Live busbars in a 230 V distribution board stand on six of these supports, which must hold each bar's underside 25 mm above an earthed steel bridge, level with the main breaker's terminals. An M6 screw enters from each end into a separate brass insert, a 10 mm hexagon 9 mm long with a groove round its middle, and the next support is centred 35 mm away. It must withstand a 4 kV impulse, which needs about 3 mm of air, the heat of a bar carrying 250 A in a 40 °C room, and an estimated 300 N sideways at the bar's mid-thickness in a short circuit; 12,000 are needed a year.

The support has to insulate beside a warm bar and take a sideways blow. BMC, a glass-filled polyester, is a thermoset and doesn't soften with the bar's heat. It is compression moulded round both inserts, so their flats and grooves are gripped without glue or a press fit.

The height is the given 25 mm. Two inserts of 9 mm leave 7 mm of solid plastic between live and earthed metal, more than twice the air that 4 kV needs.

The ends are 22 mm in diameter, which leaves about 5 mm of wall outside the insert's corners. In a fault the lower end bends with 300 × 27.5 / 966 mm³ = 8.5 MPa.

The barrel swells to 29 mm at mid-height, where the mould parts, so both halves draw off freely. The swelling also lengthens the surface path from bar to bridge a little, and it still leaves 6 mm to the next support.

The model, in build123d:

```python
"""Standoff insulator. A barrel of glass-filled polyester, pressed round two inserts that stand 7 mm apart."""

from math import acos, cos, radians, sin, tan
from build123d import *

INSULATOR_H, INSULATOR_D, INSULATOR_END_D = 25, 29, 22
INSERT_AF = 10
INSERT_L = 9
INSERT_NECK_D = 8.6
INSERT_NECK_L = 2


def polar(r, angle):
    return Vector(r * cos(radians(angle)), r * sin(radians(angle)))


def outline(points, plane=Plane.XY):
    """A sketch inside these corners; a third number is a corner's radius."""
    if sum(a[0] * b[1] - a[1] * b[0] for a, b in zip(points, points[1:] + points[:1])) < 0:
        points = points[::-1]
    corners, edges, ends = [Vector(*p[:2]) for p in points], [], []
    for k, (p, given) in enumerate(zip(corners, points)):
        if len(given) < 3:
            ends.append((p, p))
            continue
        u, v = (corners[k - 1] - p).normalized(), (corners[(k + 1) % len(corners)] - p).normalized()
        r, half = given[2], acos(u.dot(v)) / 2
        ends.append((p + u * (r / tan(half)), p + v * (r / tan(half))))
        edges.append(Edge.make_three_point_arc(ends[-1][0], p + (u + v).normalized() * (r / sin(half) - r), ends[-1][1]))
    edges += [Edge.make_line(a[1], b[0]) for a, b in zip(ends, ends[1:] + ends[:1]) if (a[1] - b[0]).length > 1e-6]
    face = Face(Wire(edges))
    return plane * (face if face.normal_at().Z > 0 else -face)


def oblong(x0, x1, y0, y1, plane=Plane.XY, r=0):
    return outline([(*p, r) if r else p for p in ((x0, y0), (x1, y0), (x1, y1), (x0, y1))], plane)


def level(z):
    return Plane.XY.offset(z)


CUT = Mode.SUBTRACT


def hexagon(af, plane=Plane.XY):
    return outline([tuple(polar(af / 2 / cos(radians(30)), 60 * k))[:2] for k in range(6)], plane)


def insert_groove(z):
    """The section of the groove that anchors an insert against the screw's pull."""
    return oblong(INSERT_NECK_D / 2, 0.7 * INSERT_AF, z + (INSERT_L - INSERT_NECK_L) / 2, z + (INSERT_L + INSERT_NECK_L) / 2, Plane.XZ)


end, belly = INSULATOR_END_D / 2, INSULATOR_D / 2
with BuildPart() as insulator:
    revolve(outline([(0, 0), (end, 0, 1), (end + 0.5, 5), (belly - 0.3, 7, 1.5), (belly, INSULATOR_H / 2), (belly - 0.3, INSULATOR_H - 7, 1.5),
                     (end + 0.5, INSULATOR_H - 5), (end, INSULATOR_H, 1), (0, INSULATOR_H)], Plane.XZ), Axis.Z)
    for z in (0, INSULATOR_H - INSERT_L):
        extrude(hexagon(INSERT_AF, level(z)), INSERT_L, mode=CUT)
        revolve(insert_groove(z), Axis.Z)

result = insulator.part
```
